This part edges the right side of a steel floor tray in a wheeled laboratory machine. It keeps spilt coolant on the tray, stiffens the tray's side and carries a drain fitting.

- The tray is 6 mm thick and 398 x 717 mm. The part stands against its right edge, with the undersides level. On the tray stand the coolant tank, 168 mm across, and two cleats 10 mm thick, which together cover 70,000 mm².
- It fits between two corner posts 675 mm apart. A side panel lies flat on the posts, 4 mm outside the tray's edge, and has a 24 mm hole round the drain fitting's nut.
- The drain fitting has a 13.6 mm thread, a 19 mm hexagon inside and a 19 mm nut outside. Its centre is 195 mm from the front post and 12 mm above the tray's upper face.
- A spill can be 3 litres of glycol and water.
- The castors are 627 mm apart along this side. At worst, half of a 100 kg machine (490 N) bears midway between them.
- 40 machines a year, one part in each.

Three litres on a bare 398 x 717 mm would stand 10.5 mm deep. Round the tank and cleats only 193,000 mm² are free, which hold 1.93 litres up to the cleats' tops. The other 1.07 litres spread over 263,000 mm² and add 4 mm, so the spill stands 14 mm deep. I make the rim from 30 x 4 mm flat bar, set upright, so it rises 24 mm above the tray's face.

The drain fitting asks for nearly all of that height. Its hexagon measures 22 mm over the corners and is centred 12 mm up, so it reaches to 23 mm and still has a full seat. The 14 mm hole begins only 5 mm above the tray, below the level of a full spill, so the fitting must be clamped tight there, on a bead of silicone sealant under its hexagon. Bare metal on powder coat would weep.

Set upright, the bar also works as a beam. With 490 N in the middle of 627 mm, and no help counted from the tray, the stress is 490 x 627 / 4 / 600 mm³ = 128 MPa. S235 yields at 235 MPa. Lying flat, the same bar would have a section modulus of only 80 mm³.

The 4 mm thickness brings its outer face flush with the posts, so the panel lies flat. Bar is sawn to 675 mm, drilled once, welded in and powder coated with the frame. The seam along the tray runs unbroken on the underside and is ground flush. Inside, the hexagon comes down to 1 mm above the tray and would sit on a fillet. The bar's ends are welded to the posts as well, on the inside, or the spill would run out there.

The model, in FreeCAD:

```python
"""Right rim.

The origin is the middle of the bar: x points outward, y to the rear, z up.
The constants give places in the whole machine, with z = 0 on the floor;
only TANK_DRAIN_Z is measured from the tray's upper face.
"""

import FreeCAD as App
import Part
from FreeCAD import Vector

LEFT = Vector(-1, 0, 0)

BULKHEAD_HOLE = 14
FRAME_FRONT = -357
FRAME_REAR = 368
TRAY_Z, TRAY_T = 128, 6
BAY_Z = TRAY_Z + TRAY_T
POST, FRAME_WALL, RIM = 25, 4, 30
FRAME_MID = (FRAME_FRONT + FRAME_REAR) / 2
SIDE_SPAN = FRAME_REAR - FRAME_FRONT - 2 * POST
RIM_Z = TRAY_Z + RIM / 2
TANK_DRAIN_Z = 12
TANK_DRAIN_Y = -137


def side_rim(d, y, z):
    rim = Part.makeBox(FRAME_WALL, SIDE_SPAN, RIM,
                       Vector(-FRAME_WALL / 2, -SIDE_SPAN / 2, -RIM / 2))
    hole = Part.makeCylinder(d / 2, FRAME_WALL,
                             Vector(FRAME_WALL / 2, y - FRAME_MID, z - RIM_Z), LEFT)
    return rim.cut(hole)


result = side_rim(BULKHEAD_HOLE, TANK_DRAIN_Y, BAY_Z + TANK_DRAIN_Z)
Part.show(result)
```
